This is the main base member of a palletizing robot. Origin: the lifting column's axis at floor level, x along the machine.

- **On top, at 130 mm:** the column bolts down with M10 at (±95, ±82). Cabinets take M6 screws at x −625 and −285, y ±70, and at x 260 and 610, y ±60.
- **Through the top:** belt and pulleys fill x −50 to 192, y ±50. A 40 mm tension roller sits at (55, 60) when slack, and swings to (63, 48) at full tension. Cable ducts are 50 mm at x −245 and 330, and 25 mm at (−184, 60). Hands must reach the belt from above, beside the column, at y over 110.
- **Sides, at y ±290:** pallets stop here. M12×1 sensors sit at x ±525, 75 high.
- **Below:** forks enter lengthwise at y 108 to 250, up to 108 high. Feet stand at (±675, ±269). Two long ribs are welded under the top at y ±100 to ±108, with windows toward the belt. So are four 30 mm blocks with M10 threads for the column's screws; four more, with M12 threads for the feet, are welded inside the sides.

Length 1500 at most; keep 20 off the floor. It carries 175 kg and a 262 N m tipping moment from the column. Dry hall, 200 a year.

One folded sheet gives the mounting face and both sides without a welded frame. I laser-cut 6 mm S235 and fold it into a channel 1400 long and 580 wide, with sides reaching down to 30 above the floor. The underside is at 124, above the forks.

Take all 1720 N at mid-length, on feet 1350 apart: 580 N m, plus half the tipping moment, makes 711. At the largest openings the channel alone has about 33,300 mm³, so it sees about 21 MPa before the ribs help.

Six millimetres also takes the M6 and M12×1 threads directly. The belt's opening is 260 × 112 with 30 mm corners, and a 50 mm hole that runs into its edge clears the slack roller by 5 mm. At full tension the roller would overlap a sharp corner at (80, 56), where hole and opening meet, by 1.6 mm. I round that corner to a 10 mm radius, which leaves a gap of 1.8 mm. The service hatch is 320 × 120, centred at (80, 185), with four M4 threads for its cover. The column's holes are plain, 11 mm. The part is powder-coated after welding.

The model, in CadQuery:

```python
"""Deck."""

import math
import cadquery as cq

CLEAR = {2.5: 2.9, 3: 3.4, 4: 4.5, 5: 5.5, 6: 6.6, 8: 9, 10: 11}  # ISO 273


def corners_of(x, y, at=(0, 0)):
    return [(at[0] + i * x, at[1] + k * y) for i in (-1, 1) for k in (-1, 1)]


DECK_Z = 130
BED_BOLTS = (95, 82)
BELT_PITCH, BELT_TEETH, BELT_CENTRES, BELT_THICK = 5, (60, 20), 174.3, 2.5  # HTD 555-5M-15
ROLLER_D, ROLLER_ALONG = 40, 43  # turned about its screw, it takes up 1.4 of belt


def pulley_r(teeth):
    return round(teeth * BELT_PITCH / (2 * math.pi) - BELT_THICK / 2, 2)


BELT_LEAN = math.asin((pulley_r(BELT_TEETH[0]) - pulley_r(BELT_TEETH[1])) / BELT_CENTRES)
ROLLER_OUT = pulley_r(BELT_TEETH[0]) + BELT_THICK + ROLLER_D / 2
ROLLER_AT = (
    ROLLER_ALONG * math.cos(BELT_LEAN) + ROLLER_OUT * math.sin(BELT_LEAN),
    ROLLER_OUT * math.cos(BELT_LEAN) - ROLLER_ALONG * math.sin(BELT_LEAN),
)

# the deck is drawn with x across the machine, y up and z along it
HALF, SIDE, T, SKIRT, BEND = 700, 290, 6, 30, 8
SENSOR = (525, 75)
CONTROL_BOLTS, POWER_BOLTS = ((-625, -285), 70), ((260, 610), 60)
CONTROL_DUCT, POWER_DUCT = -245, 330
DUCT_D, WAY_D, GAP_DUCT = 50, 25, (-184, 60)  # cable ways through the deck
HATCH_LENGTH, HATCH_WIDTH = 320, 120
BELT_HATCH_AT = (80, 185)
BELT_HATCH_SCREWS = corners_of(HATCH_LENGTH / 2 + 8, HATCH_WIDTH / 2 - 10, BELT_HATCH_AT)
CABINET_BOLTS = [(x, side * y) for xs, y in (CONTROL_BOLTS, POWER_BOLTS) for x in xs for side in (-1, 1)]


def channel(side, top, radius):
    """A block from the skirt's edge up to top, with its upper long edges rounded."""
    return (
        cq.Workplane("XY")
        .moveTo(0, (SKIRT + top) / 2)
        .rect(2 * side, top - SKIRT)
        .extrude(HALF, both=True)
        .edges("|Z and >Y")
        .fillet(radius)
    )


def window(at, w, h, r):
    """A rounded opening through the top, at (along, across) the machine."""
    return (
        cq.Workplane("ZX", origin=(at[1], DECK_Z, at[0]))
        .rect(w, h)
        .extrude(-T)
        .edges("|Y")
        .fillet(r)
    )


TOP = cq.Workplane("ZX", origin=(0, DECK_Z, 0))

deck = (
    channel(SIDE, DECK_Z, BEND + T)
    .cut(channel(SIDE - T, DECK_Z - T, BEND))
    .cut(window((72, 0), 260, 112, 30))
    .cut(window(BELT_HATCH_AT, HATCH_LENGTH, HATCH_WIDTH, 20))
    .copyWorkplane(TOP)
    .pushPoints(corners_of(*BED_BOLTS))
    .circle(CLEAR[10] / 2)
    .cutBlind(-T)
    .pushPoints([(CONTROL_DUCT, 0), (POWER_DUCT, 0)])
    .circle(DUCT_D / 2)
    .cutBlind(-T)
    .pushPoints([GAP_DUCT])
    .circle(WAY_D / 2)
    .cutBlind(-T)
    .pushPoints([ROLLER_AT])
    .circle((ROLLER_D + 10) / 2)
    .cutBlind(-T)
)

# The corner where this hole meets the belt's opening is rounded, clear of the roller at full tension
deck = deck.edges(cq.selectors.NearestToPointSelector((56, DECK_Z - T / 2, 80))).fillet(10)

# M6 for the cabinets, M4 for the belt hatch, M12 for the sensors in the skirts
deck = (
    deck.copyWorkplane(TOP)
    .pushPoints(CABINET_BOLTS)
    .circle(6 / 2)
    .cutBlind(-T)
    .pushPoints(BELT_HATCH_SCREWS)
    .circle(4 / 2)
    .cutBlind(-T)
)
sensor_holes = (
    cq.Workplane("YZ")
    .pushPoints([(SENSOR[1], side * SENSOR[0]) for side in (-1, 1)])
    .circle(12 / 2)
    .extrude(SIDE + 1, both=True)
)

result = deck.cut(sensor_holes)
```
